Behind the dark window of a toy robot's face sits a mask that turns four LEDs into two ring-shaped eyes and a smile. Positions are from the face's centre, x across and z up; depth is from the centre of the window's spheroid, forward.

- Window's back face: spheroid with half axes 17.25 mm across and in depth, 20.75 mm in height. The mask supports it.
- Seat round the mask: radius 16.8 mm, with a flat at z = 15.3.
- LEDs: eyes at (±5.8, 4.5), mouth at (±3, −6.4). Light must not pass from one to another.
- Three 2 mm screws at (±8.6, −19) and (0, 17.4) run through the circuit board into bosses. The bosses end at depth 3.6, the board's front at 0.6.
- Chips on the board need 1.5 mm of height.
- A white diffuser is glued in from behind.
- A fall puts 280 N on the window.
- 200,000 a year.

Light must come out only at the eyes and the mouth, so the mask is moulded in black ABS: a 1 mm dome with a 1 mm skirt. A T of 1 mm walls behind the dome stands between the two eyes and the mouth. It ends short of the skirt and the board, so how much light still leaks across is to be tested.

Each eye is a ring 0.9 mm wide. Its middle would fall out, so two 0.7 mm bridges hold it, as in a stencil. Core and cavity meet in these openings, and no side core is needed.

The screws lie outside the skirt, so three lugs reach out to them. They are 3 mm deep and fill the space between bosses and board, which makes them the spacers too. Of the 280 N the upper lug takes 280 × 19/36.4 = 146 N, mostly in shear, and each lower one 67 N. That gives 67 × 2.8 mm / 6 mm³ ≈ 31 MPa at the screw head, close enough to ABS's limit to need a drop test.

The lower lugs slope up from the skirt to the board, to clear the chips.

The part in CadQuery (millimetres):

```python
"""Baffle: the mask behind the window. It is drawn at its place in the robot, facing -y with z up; the centre of the face and of the window's spheroid lies at (0, -6.8, 61.4)."""

import math
import cadquery as cq

BOTH = (1, -1)
RIB = 1.0
RIB_DRAFT = 0.6
GAP = 0.05
FACE_Z, LENS_Y, LENS_R, LENS_H = 61.4, -6.8, 18.5, 22
SEAT_R, SEAT_TOP = 16.8, 76.7  # the flat on top clocks window and baffle
WINDOW_T = 1.2
MASK_T = 1.0
EYE_X, EYE_Z, EYE_RX, EYE_RZ, EYE_LINE, EYE_BRIDGE = 5.8, 65.9, 4, 4.4, 0.9, 0.7
SMILE = [(0, 54), (5, 54), (6, 56.6), (5.6, 56.6), (4.4, 55.1), (0, 55.1)]  # x, z
BAFFLE_BACK, SHELF_Z, SHELF_W, DIVIDER_TOP = -9.3, 59, 18, 70
LUG_SLOPE = (16.2, 18.2)  # between these radii the lower lugs rise from the rim to the board, clear of its chips
BOARD_Y, BOARD_T, SPACER_H = -6.4, 1.0, 3
BOARD_SCREWS = [(8.6, 42.4), (-8.6, 42.4), (0, 78.8)]
CLEAR_D = 2.2
BOSS_D = 4.2


def step(start, length, angle):
    return (start[0] + length * math.cos(math.radians(angle)), start[1] + length * math.sin(math.radians(angle)))


SPACER_Y = BOARD_Y - BOARD_T - SPACER_H


def at_y(y):
    """A workplane with x and z as its axes; it looks forward."""
    return cq.Workplane("XZ", origin=(0, y, 0))


def mirrored(points):
    """A closed outline from the points of its +x half."""
    return [*points, *[(-x, y) for x, y in reversed(points) if x]]


def belt(sketch, circles):
    """The taut outline round circles (centre, radius), given anticlockwise."""
    ways = [math.degrees(math.atan2(q[1] - p[1], q[0] - p[0]) - math.acos((r - s) / math.dist(p, q))) for (p, r), (q, s) in zip(circles, circles[1:] + circles[:1])]
    sketch = sketch.moveTo(*step(*circles[0], ways[-1]))
    for k, (centre, r) in enumerate(circles):
        arrive, leave = ways[k - 1], ways[k]
        following, s = circles[(k + 1) % len(circles)]
        sketch = sketch.threePointArc(step(centre, r, arrive + (leave - arrive) % 360 / 2), step(centre, r, leave))
        sketch = sketch.lineTo(*step(following, s, leave))
    return sketch.close()


def lens(depth):
    """The front half of the face's spheroid, that far under the window's seat."""
    ball = cq.Workplane("XY").sphere(LENS_R - depth, angle3=180).rotate((0, 0, 0), (0, 0, 1), 180)
    stretch = cq.Matrix([[1, 0, 0, 0], [0, 1, 0, 0], [0, 0, (LENS_H - depth) / (LENS_R - depth), 0]])
    return cq.Workplane(obj=ball.val().transformGeometry(stretch)).translate((0, LENS_Y, FACE_Z))


def face_disc(less, back):
    """The outline of the window's seat, from y = back forward."""
    r, top = SEAT_R - less, SEAT_TOP - less
    half = math.sqrt(r**2 - (top - FACE_Z) ** 2)
    return (
        at_y(back)
        .moveTo(-half, top)
        .threePointArc((0, FACE_Z - r), (half, top))
        .close()
        .extrude(18, taper=RIB_DRAFT)
    )


def features():
    """Split-ring eyes and smile, as prisms."""
    eyes = at_y(-12).pushPoints([(hand * EYE_X, EYE_Z) for hand in BOTH])
    smile = at_y(-12).polyline(mirrored(SMILE[1:-1])).close().extrude(15)
    return (
        eyes.ellipse(EYE_RX, EYE_RZ).extrude(15)
        .cut(eyes.ellipse(EYE_RX - EYE_LINE, EYE_RZ - EYE_LINE).extrude(15, combine=False))
        .cut(eyes.rect(2 * EYE_RX + 1, EYE_BRIDGE).extrude(15, combine=False))
        .union(smile)
    )


def divider_outline(more=0):
    return mirrored([
        (SHELF_W / 2 + more, SHELF_Z - RIB / 2 - more),
        (SHELF_W / 2 + more, SHELF_Z + RIB / 2 + more),
        (RIB / 2 + more, SHELF_Z + RIB / 2 + more),
        (RIB / 2 + more, DIVIDER_TOP + more),
    ])


def dividers():
    """The T of walls that parts the light of the two eyes and the mouth."""
    length = 16
    return (
        at_y(BAFFLE_BACK)
        .polyline(divider_outline()).close()
        .workplane(offset=length)
        .polyline(divider_outline(length * math.tan(math.radians(RIB_DRAFT)))).close()
        .loft(ruled=True)
    )


MASK_DEPTH = 2 * GAP + WINDOW_T

room = lens(MASK_DEPTH + MASK_T).intersect(face_disc(0.1 + RIB, BAFFLE_BACK)).cut(dividers())
part = lens(MASK_DEPTH).intersect(face_disc(0.1, BAFFLE_BACK))

# three lugs, which also space the board from the bosses, carry a knock on the face from the rim to the screws
for x, z in BOARD_SCREWS[:2]:
    root = step((0, FACE_Z), SEAT_R + 0.6, math.degrees(math.atan2(z - FACE_Z, x)))
    part = part.union(belt(at_y(SPACER_Y), [((x, z), BOSS_D / 2), (root, BOSS_D / 2 - 0.2)]).extrude(-SPACER_H))
slope = cq.Solid.makeCone(*LUG_SLOPE, SPACER_Y + SPACER_H - BAFFLE_BACK, cq.Vector(0, BAFFLE_BACK, FACE_Z), cq.Vector(0, 1, 0))
part = part.cut(cq.Workplane(obj=slope))
part = part.union(belt(at_y(SPACER_Y), [(BOARD_SCREWS[2], BOSS_D / 2), ((0, SEAT_TOP + 0.8), BOSS_D / 2 - 0.2)]).extrude(-SPACER_H))

screw_holes = at_y(SPACER_Y).pushPoints(BOARD_SCREWS).circle(CLEAR_D / 2).extrude(SPACER_H, both=True)
part = part.cut(room).cut(features()).cut(screw_holes)

result = part
```
